- Couples the tip of a robot finger to the palm, so that the tip curls as the finger bends.
- Turns on two fixed 2 mm pins, 34.95 mm apart.
- Runs in slots 2.1 mm wide.
- The straight finger is 14 mm deep, and the pins lie 4.06 mm to either side of its middle. As the tip curls, its pin swings out to 5.5 mm, in a lug of 2.6 mm radius that turns with it. Nothing may stand out of finger or lug.
- Worst load: about 11 N on the fingertip, 42 mm from its joint. The link acts on a lever of 4.8 mm when the finger is straight, but of only 3.1 mm when it is fully bent, so it is pushed with up to 150 N.
- Swings slowly, without lubrication, in dry rooms.
- Eight per robot, 800 a year.

The link is pushed, so I check it as a strut as well as at its eyes. It is cut by laser from 1.5 mm stainless sheet, which leaves 0.3 mm of play on each side in the slot and needs no coating.

The bar is 3 mm wide. Its buckling load is π² × 193,000 × 0.84 / 34.95² ≈ 1,300 N, over eight times the load. The eyes have a radius of 2.4 mm, so they lie 0.5 mm inside the straight finger. As the tip curls, the eye on its pin swings 0.9 mm beyond that depth, but stays 0.2 mm inside the tip's lug. Beside the holes 2 × 1.3 × 1.5 = 3.9 mm² remains, which carries 38 MPa.

The holes are 2.2 mm, free enough to turn on the pins as cut. Small 1 mm radii lead from bar to eyes.

The part in CadQuery (millimetres):

```python
"""Finger link."""

import math
import cadquery as cq

LINK_T = 1.5
PROXIMAL = 34
PIN = 2
COUPLER = 5.5
FINGER_FLEX = 85


def polar(r, angle):
    return r * math.cos(math.radians(angle)), r * math.sin(math.radians(angle))


MID_FLEX = FINGER_FLEX / 2
ANCHOR, COUPLING = polar(COUPLER, 180 - MID_FLEX), polar(COUPLER, MID_FLEX)  # the link's pins: behind the knuckle on the palm's side, behind the next joint on the back
LINK = math.dist(ANCHOR, (COUPLING[0], COUPLING[1] - PROXIMAL))

pins = [(0, 0), (LINK, 0)]
bar = cq.Workplane("XY").box(LINK, 3, LINK_T, centered=(False, True, False))

link = (
    cq.Workplane("XY")
    .pushPoints(pins)
    .circle(2.4)
    .extrude(LINK_T)
    .union(bar)
    # the inside corners where the bar meets the discs
    .edges("|Z")
    .edges(">Y or <Y")
    .fillet(1)
    .faces(">Z")
    .workplane(origin=(0, 0, 0))
    .pushPoints(pins)
    .hole(PIN + 0.2)
)

result = link
```
